A robot arm needs a hollow corner piece between its elbow drive and its forearm, 1,000 a year, used indoors at IP54. From the centre of the drive's face, the forearm's face has its centre 65.7 mm to the side and 50.5 mm up, and stands at a right angle to the first. The drive's flange is 117 mm across with an 88 mm spigot, 2.5 mm long, and eight M5 screws on a 102 mm circle that reach 9 mm in; the forearm is 86 mm across with a 64 mm spigot of the same length and eight M3 screws on 75 mm that reach 7.5 mm in. On both faces the first screw is 22.5° from a 2 mm wide radial key at the rim, which enters 0.6 mm; the two keys lie on opposite sides of the bend. The drive peaks at 185 N m, which puts up to 160 N m of bending on the forearm's face, and four leads of up to 3 mm pass through.

Two faces of different size at a right angle, with cables inside, call for a smooth hollow bend. I cast it in A356 in a metal mould parted in the plane of the bend, with a sand core for the inside. Round sections fan out about a tight inner corner of roughly 7 mm, so the tube shrinks evenly from 117 to 86 mm.

The wall is 3.8 mm, thinning to 3.6 round the middle of the bend. Behind the small face, 160 N m on a tube 86 mm outside and 78.4 inside makes about 8 MPa, so the wall is set by casting and stiffness. The flanges are thicker, 16 and 11.5 mm, because the blind M5 and M3 holes end 13.8 and 9.6 mm deep and must not break into the cable space.

The core leaves through both openings, 85.6 and 61.6 mm wide, which support it at each end and later pass the leads. Both faces are milled, with pilot bores 3 mm deep so that the spigots never bottom.

The part in build123d (millimetres):

```python
"""Elbow."""

import math
from collections import namedtuple
from functools import cache
from build123d import *

Thread = namedtuple("Thread", "d depth point", defaults=[140])  # point: the angle of its drill
PITCH = {2: 0.4, 2.5: 0.45, 3: 0.5, 4: 0.7, 5: 0.8, 6: 1, 8: 1, 10: 0.75, 12: 0.75, 16: 1.5}
LEAD_IN = 0.5
STOCK, BLEND = 1.2, 2  # machining stock and inside corners of castings


class Large:
    """Joints 1 to 3."""

    name = "Large"
    radius, belly, crown = 58.6, 60.5, 59.1  # at the faces, at the port's axis, under the cap's edge
    out, top, port = 79.2, 78.5, 66.8  # output face, top of the cap, port face
    rim, trim = (1.4, 34.5, 59.5), (20.5, 44.5, 63)  # lower and upper edge of the trim: back, side, port
    corner, dish, notch = 9, (44, 45), 7.5  # cap: edge radius, sunk centre, depth of the screw notches
    posts = [(49.5, angle, 50) for angle in (45, 135, 225, 315)]  # cap screws: radius, angle, length of the post
    flange, band_width, band_wall = 10, 7, 2
    pilot, bolt_radius, bolt, keyhole = 44, 51, Thread(5, 11.8), 10.5  # face for eight M5x20
    washer = (10, 1)  # 7 kN a screw bears with 170 MPa, and the face holds 430 N m by friction
    gear, spline, ring, cup = 55, 43, 46, 31.3  # radii of the size 25 gear
    gear_face, ring_face, spline_end, ring_end, gear_end, cover_end = 13, 22, 27, 45, 48, 52
    gear_pilot, cam_end = 32, 32
    gear_screws, out_screws, gear_screw = (51, 40), (38.5, 20), Thread(4, 11.2, 118)  # circle radius and length
    journal, bearing, bearing_at = 15, 21, 9.5  # bearings 6806
    track, seal = 15, 18.5  # seal 30 x 37 x 4
    hub = 24.5  # round the rear bearing
    stator, air_gap, stack, end_turns, rotor_seat = 42.5, 27, (57, 85), 4.5, 14.5  # motor 85 x 28
    phase_lead, lead_hole = 2, 8  # 16 AWG in PTFE
    shaft_bore = 11.5  # under the bearings and the rotor
    deck, room, motor_wall, board = 19, 52.8, 53.4, 46
    disc_spring = (0.6, 1.5, 147)  # thickness, free height and force: the brake slips at 1.9 N m, or 190 N m at the joint


class Small:
    """Joints 4 to 6."""

    name = "Small"
    radius, belly, crown = 43, 44.6, 43.4
    out, top, port = 56.7, 58.4, 49.3
    rim, trim = (-0.5, 26, 43.8), (11.7, 31.6, 46.4)
    corner, dish, notch = 5.5, (31.5, 33), 6.4
    posts = [(33.7, 0, 42), (37.7, 119, 22), (37.7, 256, 22)]
    flange, band_width, band_wall = 4, 6.7, 1.5
    pilot, bolt_radius, bolt, keyhole = 32, 37.5, Thread(3, 8.4), 7.4  # face for eight M3x12
    washer = (7, 0.5)  # 3 kN a screw bears with 135 MPa, and the face holds 135 N m by friction
    gear, spline, ring, cup = 40, 30, 33, 21.3  # radii of the size 17 gear
    gear_face, ring_face, spline_end, ring_end, gear_end, cover_end = 7, 15, 18, 32, 34, 37
    gear_pilot, cam_end = 22, 19
    input_bore, input_end = 9.5, 46  # this gear has its own hollow input shaft 25 x 19, in one piece with the cam
    gear_screws, out_screws, gear_screw = (37, 30), (27, 12), Thread(3, 8.8, 118)
    journal, bearing, bearing_at = 12.5, 18.5, 3.5  # bearings 6805
    track, seal = 14, 17.5  # seal 28 x 35 x 4
    hub = 20.2
    stator, air_gap, stack, end_turns, rotor_seat = 30, 19, (41.5, 54.5), 4, 13.5
    phase_lead, lead_hole = 1.5, 7  # 20 AWG in PTFE
    deck, room, motor_wall, board = 8, 37, 37.3, 36.4
    # The brake's wave spring is pressed down 2.6, so that it slips at 43 to 53 N m at the joint over all tolerances, and at 39 with 0.2 of wear
    preload_spring = (4, 0.45, 3, 3.6, 37)  # width and thickness of its strip, waves, free height and force


BOLTS = 8
BOLT_START = 22.5
PILOT_DEPTH = 3
KEY, KEY_LENGTH, KEY_REACH = 2, 8, 0.6  # a radial key clocks each seam; it lifts out of the threaded face when the screws are eased
ELBOW_REACH, ELBOW_OFFSET = 65.7, 50.5  # small face from the drive's axis, and its centre from the large face
ELBOW_WALL, ELBOW_FLANGES = 3.8, (16, 11.5)
ELBOW_BACK = [(-58.6, 0), (-57.6, 15.5), (-54, 31), (-47.2, 45.7), (-37.6, 58.7), (-25.6, 69.6), (-12, 78), (2.8, 84.2), (18.2, 88.5), (34, 91.2), (49.8, 92.7), (65.7, 93.5)]
X, Y, Z = Vector(1, 0, 0), Vector(0, 1, 0), Vector(0, 0, 1)
UP = (Align.CENTER, Align.CENTER, Align.MIN)


def polar(radius, angle):
    return radius * math.cos(math.radians(angle)), radius * math.sin(math.radians(angle))


def bolt_circle(radius, count=BOLTS, start=BOLT_START):
    return [polar(radius, start + 360 * k / count) for k in range(count)]


def outline(points, plane=Plane.XY):
    """A face through corners (u, v); a corner (u, v, um, vm) is reached by an arc through (um, vm)."""
    with BuildSketch(plane) as sketch:
        with BuildLine():
            for start, end in zip(points, [*points[1:], points[0]]):
                if len(end) == 4:
                    ThreePointArc(start[:2], end[2:], end[:2])
                else:
                    Line(start[:2], end)
        make_face()
    return sketch.sketch


def turned(points):
    """A solid of revolution about Z through corners (radius, z)."""
    with BuildPart() as part:
        revolve(outline(points, Plane.XZ), Axis.Z)
    return part.part


def post(radius, low, high, taper=0.0):
    """A pillar that grows by taper for each millimetre of its height."""
    return turned([(0, low), (radius, low), (radius + taper * (high - low), high), (0, high)])


def drill_point(d, angle=140):
    return d / 2 / math.tan(math.radians(angle / 2))


def core_hole(thread):
    """Diameter and depth of the hole that is drilled for a blind thread."""
    return round(thread.d - PITCH[thread.d], 2), round(thread.depth + 1.55 * PITCH[thread.d], 2)


def tapped(thread):
    """A blind thread down from z = 0."""
    d, depth = core_hole(thread)
    return turned([(0, 0), (thread.d / 2, 0), (thread.d / 2, -thread.depth), (d / 2, -thread.depth), (d / 2, -depth), (0, -depth - drill_point(d, thread.point))])


def place(shape, points, plane=Plane.XY, mode=Mode.ADD):
    """Joins a shape to the part that is being built, at each point of a plane."""
    add([plane.location * Pos(*point) * shape for point in points], mode=mode)


def cut(shape, points=((0, 0),), plane=Plane.XY):
    place(shape, points, plane, Mode.SUBTRACT)


def key_slot(s, depth):
    """The slot of the seam's key, down from z = 0."""
    with BuildPart() as slot:
        with BuildSketch():
            with Locations((s.radius - KEY_LENGTH / 2 + 0.5, 0)):
                SlotCenterToCenter(KEY_LENGTH + 1, KEY)
        extrude(amount=-depth)
    return slot.part


def cut_socket_face(s, plane):
    """The face that takes a flange: pilot bore, eight threads and the key's slot. The plane's Z points out of it."""
    cut(post(s.radius + 0.5, 0, STOCK + 0.5), plane=plane)
    cut(turned([(0, 0), (s.pilot + LEAD_IN, 0), (s.pilot, -LEAD_IN), (s.pilot, -PILOT_DEPTH), (0, -PILOT_DEPTH)]), plane=plane)
    cut(tapped(s.bolt), bolt_circle(s.bolt_radius), plane)
    cut(key_slot(s, KEY_REACH), plane=plane)


def elbow_faces():
    """The elbow's origin is the middle of its large face; Z points into it, X to the lower arm."""
    return Plane((0, 0, 0), Y, -Z), Plane((ELBOW_REACH, 0, ELBOW_OFFSET), -Y, X)


def elbow_body(inset):
    """Circles that fan out round the inner corner."""
    wide, high = ELBOW_REACH - Large.radius, ELBOW_OFFSET - Small.radius
    sections = []
    for k, (x, z) in enumerate(ELBOW_BACK):
        turn = math.pi / 2 * k / (len(ELBOW_BACK) - 1)
        back, crook = Vector(x, 0, z), Vector(ELBOW_REACH - wide * math.cos(turn), 0, high * math.sin(turn))
        across = (crook - back).normalized()
        plane, radius = Plane((back + crook) / 2, across, across.cross(Y)), (crook - back).length / 2 - inset
        sections.append(Wire([Edge.make_three_point_arc(*[plane.from_local_coords(polar(radius, start + k)) for k in (0, 60, 120)]) for start in (-60, 60, 180)]))
    return Solid.make_loft(sections)


@cache
def elbow_room():
    with BuildPart() as room:
        add(elbow_body(ELBOW_WALL))
        with Locations((ELBOW_REACH - ELBOW_FLANGES[1] - 100, 0, ELBOW_FLANGES[0])):
            Box(200, 200, 200, align=UP, mode=Mode.INTERSECT)
        fillet(room.faces().filter_by(GeomType.PLANE).edges(), BLEND)
        for s, plane, depth in zip((Large, Small), elbow_faces(), ELBOW_FLANGES):
            place(post(s.pilot - STOCK, -depth - 3, 20), [(0, 0)], plane)
    return room.part


with BuildPart() as part:
    add(elbow_body(0))
    cut(elbow_room())
    for s, plane in zip((Large, Small), elbow_faces()):
        cut_socket_face(s, plane)

result = part.part
```
